- Spacer between four parallel rods that carry a sensor cage behind an underwater vehicle. It keeps them apart and makes them bend together.
- Datum: boom axis. Rods: 14 mm diameter, at ±27 mm both ways.
- The rods are free for 288 mm between their root sockets and the cage; the spacer sits near the middle.
- Each rod has one M4 thread at this place, facing up or down.
- Sensor leads run along the axis as a 13 mm bundle. Their 21 mm plugs must pass when a sensor is changed.
- The cage loads the boom with up to 100 N, sideways or down.
- A magnetometer hangs in the cage, so nothing magnetic.
- Seawater; one per vehicle, 12 a year.

Acetal is non-magnetic, takes up little water and slides over the rods without scoring them. Routing from 20 mm plate makes every outline and bore in one set-up; only the screw holes come in from the edges.

The rod bores are 14.2 mm, which lets the spacer slide along all four rods to its place. Countersunk M4 screws then enter from two opposite edges, one into each rod, and stop it moving.

The middle hole is 36 mm, so a 21 mm plug passes beside leads already there. At least 13 mm of material stays between it and each rod bore.

The outside is an 88 mm square with 12 mm corners, leaving 9.9 mm outside each rod. Each side has an 8 mm deep scallop where no rod lies. That saves weight at the boom, and 18 mm still remains to the middle hole.

CAD program (build123d, mm):

```python
"""Cross tie. The boom axis is z, pointing forward from the aft face; x points up, so the screws enter from above and below."""

from functools import cache
from build123d import *

ROD_D = 14
ROD_AT = 27
ROD_PLAY = 0.2
CROSS_TIE_T = 20
BELLY = 44
BELLY_CORNER = 12
BELLY_HOLE = 36
SCALLOP_R, SCALLOP_DEPTH = 18, 8
CLEARANCE = {3: 3.4, 4: 4.5, 5: 5.5, 6: 6.6, 8: 9, 10: 11}
SUNK_HEAD = 2.24
SINK = 0.2
POINT = 0.3  # of a 118 degree drill, in diameters
CORNERS = [(1, 1), (-1, 1), (-1, -1), (1, -1)]


def plain(at, along, d, depth):
    return {"at": Vector(at), "along": Vector(along), "d": d, "depth": depth}


def clear(at, along, m, depth):
    return plain(at, along, CLEARANCE[m], depth)


def sunk(at, along, m, depth):
    return {**clear(at, along, m, depth), "countersink": round(SUNK_HEAD * m + 2 * SINK, 2)}


def drill(holes):
    """Cuts the holes out of the piece that is being built."""
    tools = []
    for h in holes:
        r, depth = h["d"] / 2, h["depth"]
        mouth = h.get("countersink", h.get("tap", h["d"])) / 2
        side = [(mouth + 0.5, -0.5), (r, mouth - r)] if "countersink" in h else [(mouth, h["tap_depth"]), (r, h["tap_depth"])] if "tap" in h else []
        outline = [(0, -1.5), (side[0][0] if side else r, -1.5), *side, (r, depth), (0, depth + POINT * h["d"])]
        face = Face(Wire.make_polygon([(u, 0, v) for u, v in outline]))
        tools.append(Solid.revolve(face, 360, Axis.Z).moved(Location(Plane(h["at"], z_dir=h["along"]))))
    add(tools, mode=Mode.SUBTRACT)


RODS = [(sx * ROD_AT, sy * ROD_AT) for sx, sy in CORNERS]


def rod_screw_holes(thickness):
    return [sunk((u / ROD_AT * BELLY, v, thickness / 2), (-u / ROD_AT, 0, 0), 4, BELLY - ROD_AT - 4) for u, v in RODS]


def rod_bores():
    with BuildSketch() as sketch:
        Circle(BELLY_HOLE / 2)
        with Locations(*RODS):
            Circle((ROD_D + ROD_PLAY) / 2)
    return sketch.sketch


@cache
def make_cross_tie():
    with BuildPart() as tie:
        with BuildSketch():
            RectangleRounded(2 * BELLY, 2 * BELLY, BELLY_CORNER)
            with PolarLocations(BELLY + SCALLOP_R - SCALLOP_DEPTH, 4):
                Circle(SCALLOP_R, mode=Mode.SUBTRACT)
        extrude(amount=CROSS_TIE_T)
        extrude(rod_bores(), CROSS_TIE_T, mode=Mode.SUBTRACT)
        drill(rod_screw_holes(CROSS_TIE_T))
    return tie.part


result = make_cross_tie()
```
